- Hinge pin on which a drone's arm folds, by hand, outdoors. It also carries the clamping force that gives the hinge its friction.
- Heights are along the pin, from the middle of the arm's block.
- Arm: two plain bushes, 6 mm bore, from 13 to 19 above and below.
- Upper fork ear: 13 mm bore from 19.5 to 30.
- Lower fork ear: 6 mm bore from −19 to −24.5, then a 13 mm recess to −30.
- On the upper bush lie a 1 mm shim and four nested disc springs, 6.2 mm bore, 12.5 outside. Squeezed, they end at 22.9.
- Below: a 1 mm washer and an M5 lock nut 6.2 mm high, bearing at −24.5. The arm drags the pin round as it folds, so the nut is also set on the thread with thread locker, over primer.
- Loads: 2,640 N of tension; about 630 N sideways at each bush.
- The pin must be held from above while the nut is turned.
- 400 a year.

The bushes need a hard, smooth, rustproof shank, so the pin is turned from 420 stainless, hardened and ground to 5.98 mm.

The head is 12.97 mm across. It presses on the disc springs and also locates the pin in the upper ear's bore, where it can slide as the nut is tightened. Its top lies 0.3 mm below the ear's. Two 2.5 mm holes, 7 mm apart, take a pin spanner.

The shank ends 0.8 mm inside the lower ear, so the washer bears on the ear and not on the pin. The M5 end runs to −33, 1.3 mm past the nut.

Two grooves give the grinding wheel and the threading tool room to run out. The one by the thread, 3.9 mm across, is the weakest in tension: 2,640 N / 11.9 mm² = 221 MPa. At the 5.6 mm groove under the head, 630 N at 6.9 mm bends with about 250 MPa, and the tension adds 107 MPa. Hardened 420 bears both.

CAD program (CadQuery, mm):

```python
"""Fold pin."""

import cadquery as cq

FOLD_PIN_D = 6
BLOCK_HALF = 18
BUSH_FLANGE_T = 1
DISCS = 4
DISC_T = 0.7
DISC_H = 0.78
SHIM_T = 1
PIN_HEAD_D = 13
EAR_IN = BLOCK_HALF + BUSH_FLANGE_T
EAR_OUT = 24.5
KNOB_TOP = 30
HEAD_UNDER = EAR_IN + SHIM_T + (DISCS - 1) * DISC_T + DISC_H

SHANK_R, PIN_HEAD_R, PIN_TOP, PIN_SHOULDER, PIN_TIP = FOLD_PIN_D / 2 - 0.01, PIN_HEAD_D / 2 - 0.015, KNOB_TOP - 0.3, 0.8 - EAR_OUT, -EAR_OUT - 8.5
PIN_THREAD, PIN_RELIEFS = 5, [(HEAD_UNDER, 5.6, 0.8), (PIN_SHOULDER, 3.9, 1.5)]  # top, diameter and width: the grinding wheel and the threading tool run out there
SPANNER_HOLES, SPANNER_D, SPANNER_DEPTH = [(-3.5, 0), (3.5, 0)], 2.5, 3

r = PIN_THREAD / 2
pin = (
    cq.Workplane("XZ")
    .polyline([(0, PIN_TOP), (PIN_HEAD_R - 0.5, PIN_TOP), (PIN_HEAD_R, PIN_TOP - 0.5), (PIN_HEAD_R, HEAD_UNDER), (SHANK_R, HEAD_UNDER), (SHANK_R, PIN_SHOULDER + 0.4),
               (SHANK_R - 0.4, PIN_SHOULDER), (r, PIN_SHOULDER), (r, PIN_TIP + 0.5), (r - 0.5, PIN_TIP), (0, PIN_TIP)])
    .close()
    .revolve(360, (0, 0), (0, 1))
)
for top, diameter, width in PIN_RELIEFS:
    pin = pin.cut(cq.Workplane("XY", origin=(0, 0, top)).circle(PIN_HEAD_R).circle(diameter / 2).extrude(-width))
pin = pin.faces(">Z").workplane(origin=(0, 0, PIN_TOP)).pushPoints(SPANNER_HOLES).hole(SPANNER_D, SPANNER_DEPTH)  # hold it while the nut is turned

result = pin
```
